Inside a robot arm's shoulder, a bundle of wires about 4 mm thick must pass through a hollow motor shaft without touching it. From the output hub's outer face, the hub has a 10.1 mm bore 14 mm long; the shaft, with an 11 mm bore, runs from 34.5 to 86.1 mm and turns at up to 270 rpm. A two-pole sensor magnet, 10.06 mm in the bore and 4 mm long, must be carried with its far end at 92.5 mm and turn with the hub. It is 16 mm outside and runs in a 16.8 mm hole in the sensor's board. The wires may pull sideways with 10 N at that end. Sixty a year are needed.

The piece is a still wall between wires and spinning shaft, and also the magnet's carrier, so it is fixed in the hub and stands free from there on.

A plain tube does both: 10 mm outside, 8.4 mm inside and 92.5 mm long, turned to length and bonded into the hub and the magnet. On centre, it clears the shaft by 0.5 mm all round. The 0.8 mm wall leaves the bundle room to twist as the joint swings. Square inner edges at the mouths would chafe the wires as they twist and pull with up to 10 N, so both are rounded to 0.4 mm. That leaves the other half of the wall as a flat face at each end.

The free length is 78.5 mm. With a second moment of area of 246 mm⁴, a 10 N pull moves the end by about 0.03 mm, far less than the 0.4 mm round the magnet. Stainless 304 is practically non-magnetic, so it does not draw the magnet's field away from the sensor. There are no shoulders or grooves, as the tube ends flush with the hub's outer face and with the magnet's far end, and the bond holds both.

The bond does not centre the tube. With 0.1 mm of play in 14 mm of bore, it could lean by 0.57 mm at the shaft's end and 0.61 mm at the magnet, and touch both the shaft and the board. So a jig must hold the far end within 0.1 mm of the hub's axis until the bond has set.

The model, in FreeCAD:

```python
"""Shoulder cable tube."""

import FreeCAD as App
import Part
from FreeCAD import Vector

OUTPUT_FACE, CUP_FOOT = -6, 10


class Joint:
    """The sizes of a drum round its strain wave set, motor and brake."""

    def __init__(self, mounting, width, stack, brake_t):
        self.spline_at = CUP_FOOT + mounting  # the set's mounting distance, from the cup's foot to the circular spline
        self.carrier_at = self.spline_at + width
        self.stack_at = self.carrier_at + 5.5
        self.stack_end = self.stack_at + stack
        self.brake_at = self.stack_end + 6
        self.brake_end = self.brake_at + brake_t
        self.board_at = self.brake_end + 4.2
        self.tube_end = self.board_at + 3.8


LARGE = Joint(mounting=24, width=10, stack=16, brake_t=7)


def make_cable_tube(j):
    end = j.tube_end - OUTPUT_FACE
    p = Part.makeCylinder(10 / 2, end).cut(Part.makeCylinder(8.4 / 2, end + 2, Vector(0, 0, -1)))
    # both mouths are rounded inside, to spare the wires
    mouths = [e for e in p.Edges if isinstance(e.Curve, Part.Circle) and e.Curve.Radius < 4.5]
    return p.makeFillet(0.4, mouths)


j = LARGE

result = make_cable_tube(j)
Part.show(result)
```
